- The last bending link of a kitchen robot: it swings in a fork 112 mm wide and carries the tool's drive.
- Datum: the point where the bending axis (across) and the tool axis cross.
- Near side: a reducer's output, 76 across, face 51 from the datum, twelve M4 on a 56 circle. A 20 mm wire tube passes through its middle. An axial seal, 81 × 89 × 3, runs on the reducer's case, whose face is 55 from the datum.
- Far side: a bearing sleeve with a 66 spigot, flange face at 54, six M4 on a 76 circle.
- Tool end: a reducer with a 74 body, flange face at 107, eight M3 on an 84 circle.
- Round the tool end, 98 from the datum: two M4 threads for a tool-cable clamp, shut by screws until it is fitted. On the near side, a drilled spot that faces one on the fork at the joint's zero.
- Inside: two bevel gears, 59 across, their backs 44 from the datum. They run in grease that must be changeable.
- Loads: 178 N m peak about the bending axis; 57 N m from a held pan.
- Splashes outside. 300 a year.

Two crossing bores and a closed grease room point to a cored casting. A356 in the T6 state keeps the end of the arm light, and sand casting suits 300 a year.

The outside is a barrel of 56 mm radius about the bending axis, with a round neck toward the tool. Walls are about 10 mm. The barrel is 108 mm wide, which leaves 2 mm on each side in the fork. On the near side the reducer's case stands 1 mm out of the fork's cheek, so the running gap there is 1 mm.

Assembly sets the openings. The 59 mm bevel gears pass through the 66 and 74 mm bores. The twelve M4 screws go in from inside, through the 66 mm bore, onto a 10 mm web. Their heads span 63 mm, so they fit.

The near face has a groove 2 mm deep, and the seal is stretched onto its inner wall. Two M10×1 ports let grease in and out. Three milling directions finish every seat, so the axes cross where the gears need them.

The model, in CadQuery:

```python
"""Wrist head."""

import math
import cadquery as cq

STOCK = 3
BLEND = 8
LEAD_IN = 0.5
BOND_GAP = 0.08  # play of the wire tube (the J5 liner) in its seat, which retaining compound fills
PITCH = {3: 0.5, 4: 0.7}
CLEAR = {4: 4.5}


def polar(r, angle):
    return r * math.cos(math.radians(angle)), r * math.sin(math.radians(angle))


def ring_of(pcd, count, start=0):
    return [polar(pcd / 2, start + 360 * k / count) for k in range(count)]


WAVE_J5_OUTPUT, WAVE_J5_OUT_PCD, WAVE_J5_OUT_COUNT = 76, 56, 12
WAVE_J6_BODY, WAVE_J6_PCD = 74, 84
WAVE_SCREWS = 8
J5_LINER = 20  # outside diameter
HEAD_R, HEAD_HALF, HEAD_END, HEAD_BORE, HEAD_WEB_Y = 56, 54, 107, 66, -41
J5_OUT_Y = -51
SLEEVE_SCREWS = ring_of(76, 6)
FACE_SEAL = (81, 89, 3)


def near(y, x=0, z=0):
    return cq.Plane((x, y, z), (1, 0, 0), (0, -1, 0))


def far(y, x=0, z=0):
    return cq.Plane((x, y, z), (1, 0, 0), (0, 1, 0))


def front(x, y=0, z=0):
    return cq.Plane((x, y, z), (0, 1, 0), (1, 0, 0))


def spun(profile, plane):
    """A profile of (radius, height) revolved about the plane's normal."""
    solid = cq.Workplane("XZ").polyline(profile).close().revolve(360, (0, 0), (0, 1))
    return solid.val().moved(cq.Location(plane))


CENTRE = [(0, 0)]
POINT, JIG_POINT = math.tan(math.radians(20)), math.tan(math.radians(31))  # the mill's 140 degree drills, and the drill press's 118


def seat(plane, d, depth):
    """An H7 bore with a lead-in."""
    r = d / 2
    return spun([(0, 0), (r + LEAD_IN, 0), (r, -LEAD_IN), (r, -depth), (0, -depth)], plane)


def tap(plane, spots, m, depth):
    """Threaded holes, with the core drilled two pitches beyond the thread."""
    core, end = (m - PITCH[m]) / 2, -depth - 2 * PITCH[m]
    profile = [(0, 0), (m / 2, 0), (m / 2, -depth), (core, -depth), (core, end), (0, end - core * POINT)]
    return cq.Compound.makeCompound(
        [spun(profile, cq.Plane(plane.toWorldCoords(spot), plane.xDir, plane.zDir)) for spot in spots]
    )


# The outside: a barrel across the J5 axis and a neck along the J6 axis
barrel_end = HEAD_HALF + 4
barrel = (
    cq.Workplane("XY")
    .polyline([
        (-HEAD_R + 7, barrel_end),
        (-HEAD_R, barrel_end - 7),
        (-HEAD_R, -barrel_end + 7),
        (-HEAD_R + 7, -barrel_end),
        (0, -barrel_end),
        (0, barrel_end),
    ])
    .close()
    .revolve(360, (0, 0), (0, -1))
)
neck = (
    cq.Workplane("XY")
    .polyline([(0, 0), (0, 49), (HEAD_END - 19, 49), (HEAD_END - 14, 53.5), (HEAD_END, 53.5), (HEAD_END, 0)])
    .close()
    .revolve(360, (0, 0), (1, 0))
)
head = (
    barrel.union(neck)
    .edges(cq.selectors.BoxSelector((20, -50, -50), (60, 50, 50)))
    .fillet(BLEND)
    .intersect(cq.Workplane("XY").box(400, 2 * HEAD_HALF, 400))
)

# The cast rooms
j5_room = (
    cq.Workplane("XY")
    .polyline([
        (0, HEAD_WEB_Y + 2),
        (HEAD_BORE / 2 - 2, HEAD_WEB_Y + 2),
        (HEAD_BORE / 2 - 2, -36),
        (46, -32),
        (46, 32),
        (HEAD_BORE / 2 - 2, 38),
        (HEAD_BORE / 2 - 2, HEAD_HALF + STOCK),
        (0, HEAD_HALF + STOCK),
    ])
    .close()
    .revolve(360, (0, 0), (0, 1))
)
j6_room = (
    cq.Workplane("XY")
    .polyline([
        (20, 0),
        (20, 30),
        (36, 30),
        (50, 39),
        (76, 39),
        (84, WAVE_J6_BODY / 2 - 2),
        (HEAD_END + STOCK, WAVE_J6_BODY / 2 - 2),
        (HEAD_END + STOCK, 0),
    ])
    .close()
    .revolve(360, (0, 0), (1, 0))
)
head = head.cut(j5_room).cut(j6_room)

# The sleeve's side
head = (
    head.cut(seat(far(HEAD_HALF), HEAD_BORE, 20))
    .cut(cq.Workplane(far(HEAD_WEB_Y)).circle((HEAD_BORE - 1) / 2).extrude(8))
    .cut(tap(far(HEAD_HALF), SLEEVE_SCREWS, 4, 10.5))
)

# The J5 drive's side
seal_groove = (
    cq.Workplane(near(-HEAD_HALF))
    .circle(FACE_SEAL[1] / 2)
    .circle(FACE_SEAL[0] / 2)  # the seal is stretched onto its inner wall
    .extrude(-(FACE_SEAL[2] - 1))
)
output_holes = (
    cq.Workplane(near(J5_OUT_Y))
    .pushPoints(ring_of(WAVE_J5_OUT_PCD, WAVE_J5_OUT_COUNT))
    .circle(CLEAR[4] / 2)
    .extrude(-11)
)
head = (
    head.cut(seat(near(-HEAD_HALF), WAVE_J5_OUTPUT, HEAD_HALF + J5_OUT_Y))
    .cut(seal_groove)
    .cut(seat(near(J5_OUT_Y), J5_LINER + BOND_GAP, 11))
    .cut(output_holes)
)

# The J6 drive's end
head = (
    head.cut(seat(front(HEAD_END), WAVE_J6_BODY, 28))
    .cut(tap(front(HEAD_END), ring_of(WAVE_J6_PCD, WAVE_SCREWS), 3, 9))
)

# the mitre gears' grease goes in and out here
for angle in (110, 250):
    x, z = polar(1, -angle)
    plug = cq.Plane((HEAD_R * x, 0, HEAD_R * z), (0, 1, 0), (x, 0, z))
    head = head.cut(cq.Workplane(plug).circle(10 / 2).extrude(-13))

# they shut the threads for a tool-cable clamp
for angle in (118, 147):
    y, z = polar(1, angle)
    screw = cq.Plane((HEAD_END - 9, 53.5 * y, 53.5 * z), (1, 0, 0), (0, y, z))
    head = head.cut(tap(screw, CENTRE, 4, 8))

# A drilled spot. Two of them face each other across a joint at its zero, which finds the motor's turn after a lost count.
zero_mark = spun([(0, 0), (1.5, 0), (1.5, -1.5), (0, -1.5 - 1.5 * JIG_POINT)], near(-53.52, HEAD_END - 10))
head = head.cut(zero_mark)

result = head
```
